Where a robot's joint is clamped together, a cover must keep water jets out of the clamp and off the turning gap beside it.

- The clamp is a ring of Ø193 mm, flat for 8 mm either side of its middle plane, then bevelled 45° to side faces 11 mm from that plane.
- Flat faces stand 11.5 mm either side of the plane and reach out to about Ø196. One is fixed; the other is a smooth plastic ring that turns against the cover at up to 120°/s.
- The turning face may sit 0.3 mm nearer or farther.
- Service staff take the cover off to reach the clamp's screws, and put the same one back. It passes over a neighbour of Ø196 to Ø200.
- IP65, 0 to 50 °C, daily cleaning.
- 2,000 a year.

An endless ring has no joint to leak, and rubber can stretch over the Ø200 neighbour: from a free bore of 188.6 mm at the lips' roots that is 6%. EPDM resists water and cleaning agents. Compression moulding suits a simple ring at this volume.

Over the flat the bore is 0.6 mm smaller than the clamp, so the band grips lightly. Its inside follows the flat and both bevels, which stop it from creeping sideways. The body is 2.5 mm thick in the middle, with a slightly crowned outside.

A slanted lip runs outward from each edge. Its free tip stands 12.5 mm from the middle plane, so the neighbouring face bends it back by 1 mm. The face's 0.3 mm and 0.2 mm for the band's own moulding add up to 0.5 mm either way, so 0.5 to 1.5 mm remains and contact is never lost. The lip is long and tapers from about 1.1 to 0.6 mm, which keeps its pressure and drag low at the turning face. A notch behind it gives it room to bend.

CAD program (build123d, mm):

```python
"""Large seal band."""

from math import acos, hypot, tan
from types import SimpleNamespace as Sizes
from build123d import *

BAND_LIP = 1
BAND_GRIP = 0.3
BAND_T = 1.5
CLAMP_ROOM = 0.5
CLAMP_BEVEL = 3
LARGE = Sizes(name="Large", r=98, rim=82, neck=76, bore=71, throat=66, web=7, tip=1.8, lip=4.5, half=11.5, screw=6, grip=22, length=35, floor=1)


def traced(outline):
    """A closed outline of (x, y) or (x, y, corner) as (x, y, radius of the arc that ends there, + if it turns left). A corner over 0 is a chamfer, under 0 a radius."""
    nodes = []
    for before, here, after in zip(outline[-1:] + outline[:-1], outline, outline[1:] + outline[:1]):
        p = Vector(*here[:2])
        if len(here) == 2:
            nodes.append((p.X, p.Y, 0))
            continue
        back, on = (Vector(*before[:2]) - p).normalized(), (Vector(*after[:2]) - p).normalized()
        radius = max(-here[2], 0)
        leg = radius / tan(acos(back.dot(on)) / 2) if radius else here[2]
        a, b = p + back * leg, p + on * leg
        nodes += [(a.X, a.Y, 0), (b.X, b.Y, radius if on.cross(back).Z > 0 else -radius)]
    return nodes


def drawn(outline, plane=Plane.XZ):
    """The sketch of an outline; on XZ it is the half section of a round piece."""
    nodes = traced(outline)
    with BuildSketch(plane) as sketch:
        with BuildLine():
            for a, b in zip(nodes[-1:] + nodes[:-1], nodes):
                if b[2]:
                    RadiusArc(a[:2], b[:2], -b[2])
                elif hypot(a[0] - b[0], a[1] - b[1]) > 1e-6:
                    Line(a[:2], b[:2])
        make_face()
    return sketch.sketch


def band_outline(c):
    """It sits astride the clamp's two bevels. From the foot of each a long slanted lip runs out, which the face beside the clamp bends back."""
    inside = -BAND_T - BAND_GRIP
    edge = [(c.r + r, c.half + z, *corner) for r, z, *corner in ((0.4, -1.7), (-2.3, -1.7, -0.2), (0, 0.6), (-0.5, BAND_LIP), (inside - 1.9, -1.6), (inside, -CLAMP_ROOM - CLAMP_BEVEL))]
    return [*((r, -z, *corner) for r, z, *corner in edge[::-1]), (c.r + 0.7, 0, -60), *edge]


c = LARGE

with BuildPart() as band:
    revolve(drawn(band_outline(c)), Axis.Z)

result = band.part
```
